Between a motor's terminal box and its lid we need a seal good for IP54. The pump stands on a machine tool's coolant tank, so expect emulsion and light oil on the outside.

Seen from the front and measured from the centre, the box rim is 83 mm square with 7 mm corner radii. Its walls are at least 3 mm wide. At each corner a solid post fills the space outside 30.5 mm from both centre lines. On each post, at (±35, ±35), a round metal stop 6.4 mm across stands 1.2 mm above the rim, and the flat lid comes down hard on these four stops. The seal may reach up to 3 mm inward past the walls and posts without touching wires.

Electricians take the lid off to connect the supply, so the seal should come away and go back in one piece. One per pump, 8,000 pumps a year.

Since the lid stops 1.2 mm above the rim, the rubber's free thickness sets the squeeze. Sheet of 1.5 mm gives 0.3 / 1.5 = 20%, however hard the screws are tightened. NBR stands up to oil and emulsion, and a flat frame is cheaply cut with a steel-rule die.

The outline follows the rim, 83 mm square with 7 mm corners. Four 6.5 mm holes fit over the 6.4 mm stops and locate the gasket while the lid goes on.

The opening lies 2 mm inside the posts and the 3 mm walls. If it followed the posts, the rubber between a stop and the opening would be only 30.5 to 31.75 mm from the centre line, a 1.25 mm thread that can tear when the lid is lifted. Now it is 3.25 mm, and the web at the outer corner is 3.0 mm, which the die can cut cleanly. Along the walls the band becomes 5 mm wide, so the gasket keeps its shape in the hand.

The model, in CadQuery:

```python
"""Lid gasket."""

import cadquery as cq

BOX_W = 83
BOX_CORNER = 7
RUBBER_FREE = 1.5
LID_SCREWS = 70
LAND_D = 6.4  # metal stops that stand through the gaskets
LAND_HOLE = LAND_D + 0.1


def box_opening(height, inset=0):
    """The room between the walls and the four corner posts."""
    walls, posts = BOX_W - 6 - 2 * inset, LID_SCREWS - 9 - 2 * inset
    return (
        cq.Workplane("XY")
        .rect(walls, posts)
        .extrude(height)
        .union(cq.Workplane("XY").rect(posts, walls).extrude(height))
        .edges("|Z")
        .fillet(1.4)
    )


result = (
    cq.Workplane("XY")
    .rect(BOX_W, BOX_W)
    .extrude(RUBBER_FREE)
    .edges("|Z")
    .fillet(BOX_CORNER)
    .cut(box_opening(RUBBER_FREE, inset=2))
    .cut(
        cq.Workplane("XY")
        .rarray(LID_SCREWS, LID_SCREWS, 2, 2)
        .circle(LAND_HOLE / 2)
        .extrude(RUBBER_FREE)
    )
)
```
